- Ammunition for a spring-fired toy gun; children will shoot it at each other.
- Barrel: 5.3 mm bore at the breech, widening to 6.2 mm at its open end, where a front plate has an 8.6 mm hole.
- A plunger pushes the tail. It ends in a 4.2 mm shoulder with a collar 2.85 mm across and 2 mm long, then a 2.4 mm spike; together they reach 10 mm into the dart. The dart must stay on by friction until it is fired.
- The shoulder stands 39.5 mm inside the barrel's end at rest, and 49.3 mm when drawn.
- A child must be able to pull a loaded dart out by hand.
- Energy from the spring: 29 mJ at most.
- Must not fit the small-parts cylinder of ISO 8124-1 (31.7 mm across, 25.4 to 57.1 mm deep).
- 500,000 a year.

Length comes first. At 58 mm the dart still stands about 1 mm out of the test cylinder when tilted, which needs a test because it is soft. The 7 mm head starts 51 mm from the tail, so with the plunger drawn it still sits 1.7 mm outside the barrel, where fingers can grip it.

Soft TPE softens the hit and gives the friction fit. The tail's 2.7 mm bore stretches 0.15 mm over the collar, and it is 26 mm deep, so the spike has room.

Outside, the body tapers from 4.9 mm at the tail to 5.8 mm behind the head. It follows the barrel's taper and slides free as soon as it moves. The front is cored as well, up to a 2 mm web in the middle, which keeps the walls even and the dart light. The head is cupped so that it gives. The dart is injection moulded, parted and gated on the head, clear of the barrel.

The part in CadQuery (millimetres):

```python
"""Dart. A soft tube with a web in its middle and a cupped head."""

import cadquery as cq

DART_TAIL, DART_NECK, DART_BORE, DART_LONG, DART_HEAD = 4.9, 5.8, 2.7, 58, (7, 7)  # too long for the small-parts cylinder of ISO 8124-1

(r, neck), tip = (DART_HEAD[0] / 2, DART_HEAD[1] - DART_LONG), -DART_LONG
dart = (
    cq.Workplane("XZ")
    .polyline([(DART_BORE / 2, 0), (DART_TAIL / 2, 0), (DART_NECK / 2, neck), (r, neck), (r - 0.1, tip), (r - 1.3, tip), (r - 1.4, neck - 2.5), (1.6, neck - 1.5),
               (1.35, -28), (0, -28), (0, -26), (DART_BORE / 2 - 0.25, -26)])
    .close()
    .revolve(360, (0, 0), (0, 1))
    .faces("<Z")
    .edges(cq.selectors.RadiusNthSelector(-1))
    .fillet(0.5)
)

result = dart
```
